- Lower front member of a quadcopter's frame. It holds two arm roots from below, ties them to two web bars, and stops a sliding battery tray.
- Datum: body centre, x forward, y to the side; everything is mirrored about y = 0.
- Each root: M4 screws at (108.5, 90.1) and (85.2, 90.8); the M4 stud of a floor pillar at (93.6, 75.3); 4 mm locating pins at (101.1, 82.7) and (78.1, 88.0).
- Web bars: M4 screws at (43, 92) and (59, 92).
- The tray's front face stops at x = 114.3. Two 20 mm straps at y = ±22 stand 1 mm proud of it. The 134 mm wide battery fills the middle behind.
- Room: x up to 146, y up to 98. The nose cover's walls cut off both front corners, in a straight line from (115, 98) to (146, 60).
- Load: each root pulls outward at 45° with 1.16 kN. The 5 kg battery pushes forward with 150 N in a hard stop.
- Outdoor use, showers.
- 150 a year.

The battery occupies the middle, so the plate becomes a U: two side legs under the roots and webs, joined by a strip ahead of the tray. I rout it from 3 mm 6061-T6 sheet and anodise it; a flat part needs no tooling.

The strip is 25.7 mm wide. Notches 4 mm deep and 26 mm wide let the straps pass, so that the tray's own face meets the plate and not the webbing. They leave 21.7 mm.

The sideways part of each root's pull is 817 N. It acts about 36 mm behind the strip's centre, so it bends the strip as well as stretching it: 817 × 36 / 236 plus 817 / 65 is about 140 MPa, if nothing else helps. The cut corners are tighter: only 15 mm is left between the tray's corner and the slanted edge. The pull acts about 27 mm behind the middle of that section, and on the same terms 817 × 27 / 113 plus 817 / 45 is about 210 MPa. 6061-T6 yields at 240 MPa, so it carries that with little to spare; 2 mm sheet would see about 320.

Screw holes are 4.5 mm. The pin holes are 4.1 mm, so the pins set the roots' position and the screws only clamp. Corners have a 1.7 mm radius.

CAD program (FreeCAD, mm):

```python
"""Nose deck."""

import math

import FreeCAD as App
import Part
from FreeCAD import Vector

PIVOT = 129  # the four fold axes stand on a square
PLATE_T, PANEL_T = 3, 2
HALF_W = 100  # half the body's width
INNER_W = HALF_W - PANEL_T
CLEAR = {2: 2.4, 2.5: 2.9, 3: 3.4, 4: 4.5, 6: 6.4}  # ISO 273 clearance holes
SLIP = 0.1  # a locating pin's play in the piece that is laid on it
ROOT_HOLES = [(-42, -13), (-63, -13), (-58, 4)]
ROOT_PINS, ROOT_PIN = [(-52.5, -13), (-65, 7)], (4, 8)  # two spring pins locate each root on this plate
WEB = (26, 10)
WEB_AT = (51, 92)
WEB_PITCH = 16
BATTERY, BATTERY_X, BATTERY_PAD = (214, 134, 79), 2, (36, 110, 3)
TRAY_T = 2.28
TRAY_L = BATTERY[0] + 2 * (BATTERY_PAD[2] + TRAY_T)
TRAY_FRONT = BATTERY_X + TRAY_L / 2
STRAP_Y = 22
STRAP_W = 20
SIDES = (-1, 1)


def both_sides(half):
    """A whole outline from its +y half."""
    return [*half, *[(x, -y) for x, y in reversed(half)]]


def slab(points, z0, z1, rounded=0):
    corners = [Vector(x, y, z0) for x, y in points]
    solid = Part.Face(Part.makePolygon(corners + corners[:1])).extrude(Vector(0, 0, z1 - z0))
    if rounded:
        upright = [e for e in solid.Edges if e.BoundBox.ZLength > (z1 - z0) / 2]
        solid = solid.makeFillet(rounded, upright)
    return solid


def bore(shape, d, depth, points):
    """Holes up through a plate that lies on z = 0."""
    return shape.cut([Part.makeCylinder(d / 2, depth, Vector(x, y, 0)) for x, y in points])


def front_root(points):
    """Points of a front root, whose x runs outward along the diagonal, on both sides."""
    c = math.sqrt(0.5)
    return [(PIVOT + c * (x - y), side * (PIVOT + c * (x + y))) for side in SIDES for x, y in points]


WEB_PLACES = [(WEB_AT[0], y * WEB_AT[1]) for y in SIDES]
WEB_HOLES = [(x * WEB_PITCH / 2, 0) for x in SIDES]
WEB_POINTS = [(x + dx, y) for x, y in WEB_PLACES for dx, _ in WEB_HOLES]


def make_nose_deck():
    """Ties the front roots to each other and to the lower webs, round the battery, and stops the tray"""
    inner, rear, strap = BATTERY[1] / 2 + 3.5, WEB_AT[0] - WEB[0] / 2, STRAP_W / 2 + 3
    notch = [(TRAY_FRONT + dx, STRAP_Y + dy) for dx, dy in ((0, -strap), (4, -strap), (4, strap), (0, strap))]
    half = [*notch, (TRAY_FRONT, inner), (rear, inner), (rear, INNER_W - 0.5), (112, INNER_W - 0.5), (140, 62)]
    plate = slab(both_sides(half), 0, PLATE_T, rounded=1.7)
    plate = bore(plate, CLEAR[4], PLATE_T, front_root(ROOT_HOLES) + WEB_POINTS)
    plate = bore(plate, ROOT_PIN[0] + SLIP, PLATE_T, front_root(ROOT_PINS))
    return plate


result = make_nose_deck()
Part.show(result)
```
